- Covers the air inlet of a laboratory cooler. The user takes it off by hand, without tools, to brush the condenser behind it.
- Datum: middle of the cabinet's front edge, on the bench; x right, y back, z up, in mm. Front face at y = 0.
- Opening: x = ±80.5, from the base's top at z = 21.5 to the fascia at z = 355.5.
- The base is 1.5 thick and has a slot at each side: x = ±(77 to 82), y = 4.5 to 11.5.
- Two pot magnets, 13 across, end at y = 2 at (±45, z = 340). Each pulls 12 N.
- A bulkhead of painted steel stands behind at y = 22. It is earthed, and the magnets are screwed to its front.
- About 250 m³/h of room air passes through.
- At most 0.1 ohm to earth, with no wire to this part.
- 1,000 a year.

Magnets hold the top, so the part must be magnetic steel: 2 mm S355, laser cut, brushed, bent, zinc plated and powder coated. Square cut edges would be sharp to the fingers that pull at the holes, so the flat blank is brushed on both faces, which breaks them by 0.2 to 0.3 mm. The program draws them square. The two magnets resist with 2 × 12 = 24 N at most, which one hand can pull.

At the bottom, each side flange ends in a toe that drops through the base's slot and a heel that stands on the floor. The toe is 6 mm deep in a 7 mm slot, so the grille can tip forward and then lift out.

Hexagons 40 mm across flats stand at a pitch of 46 mm, which leaves 6 mm webs. The outer ones in every second row are cut off straight to keep a closed border. The open area is 283 cm², so the air enters at 250 / 3,600 / 0.0283 = 2.5 m/s on average. The top 30 mm stays plain for the magnets.

Side flanges 14 mm deep stiffen the pierced sheet. A 1 mm gap runs round the front.

Earthing is not assured through the paint. The faces at the magnets must stay bare, and the contact must be tested. The way to earth runs on through the magnets into the bulkhead, whose paint would break it too. So a spot 16 mm across must be masked from the powder at each magnet, both on the grille's back and on the bulkhead's front. The model doesn't show these masked spots yet. The zinc under the powder keeps the grille's spots from rusting.

CAD program (build123d, mm):

```python
"""Grille."""

from math import cos, radians, tan
from build123d import *

FLOOR = 20
TOP = 480
SKIN = 1
SHEET = 1.5
SEAM_X = 80
SEAM = 1
PANEL_X = SEAM_X - SEAM / 2
BASE_TOP = FLOOR + SHEET
FASCIA_LOW = 355.5
TOE = (5, 11)
GRILLE_DEPTH = 14
GRILLE_T = 2
HEX_AF, HEX_PITCH, HEX_ROWS, HEX_Z = 40, 46, 7, 182
X, Y, Z = Vector(1, 0, 0), Vector(0, 1, 0), Vector(0, 0, 1)
CUT = Mode.SUBTRACT


def at(point, way=Z):
    """The place whose z axis leaves a point along a way."""
    return Plane(point, x_dir=Y if Vector(way).X else X, z_dir=way).location


def on_front(spot, y=0):
    return at((spot[0], y, spot[1]), -Y)


def bent(radius, *points):
    """Straight runs through the points, with a bend at each corner."""
    here, *rest = map(Vector, points)
    with BuildLine() as line:
        for corner, beyond in zip(rest, rest[1:]):
            a, b = (corner - here).normalized(), (beyond - corner).normalized()
            setback = radius * tan(radians(a.get_angle(b) / 2))
            run = Line(here, corner - a * setback)
            here = TangentArc(run @ 1, corner + b * setback, tangent=a) @ 1
        Line(here, rest[-1])
    return line.wire()


def folded(plane, path, span, t=SKIN, radius=None):
    """Sheet folded along a middle line, between two offsets of the plane."""
    with BuildPart() as p:
        with BuildSketch(plane.offset(span[0])):
            trace(bent(radius or 1.5 * t, *path), t)
        extrude(amount=span[1] - span[0], dir=plane.z_dir)
    return p.part


# The cut edges are broken 0.2 to 0.3 by brushing both faces of the flat blank; they are drawn square
h = GRILLE_T / 2
x = PANEL_X - h
with BuildPart() as p:
    add(folded(Plane.XY, [(-x, GRILLE_DEPTH), (-x, h), (x, h), (x, GRILLE_DEPTH)], (BASE_TOP + SEAM, FASCIA_LOW - SEAM), GRILLE_T))
    with BuildSketch(Plane.YZ.offset(x), Plane.YZ.offset(-x)):  # heels stand on the base, toes drop into it
        Polygon((TOE[0], BASE_TOP + SEAM), (TOE[0], FLOOR - SKIN), (TOE[1], FLOOR - SKIN), (TOE[1], BASE_TOP),
                (GRILLE_DEPTH, BASE_TOP), (GRILLE_DEPTH, BASE_TOP + SEAM), align=None)
    extrude(amount=h, both=True)
    with BuildSketch(Plane(on_front((0, HEX_Z)))):
        for row in range(HEX_ROWS):
            with Locations((0, (row - HEX_ROWS // 2) * HEX_PITCH * cos(radians(30)))), GridLocations(HEX_PITCH, 0, 3 + row % 2, 1):
                RegularPolygon(HEX_AF / 2, 6, major_radius=False, rotation=30)
        Rectangle(2 * HEX_PITCH + HEX_AF, TOP, mode=Mode.INTERSECT)
    extrude(amount=-GRILLE_T, mode=CUT)

result = p.part
```
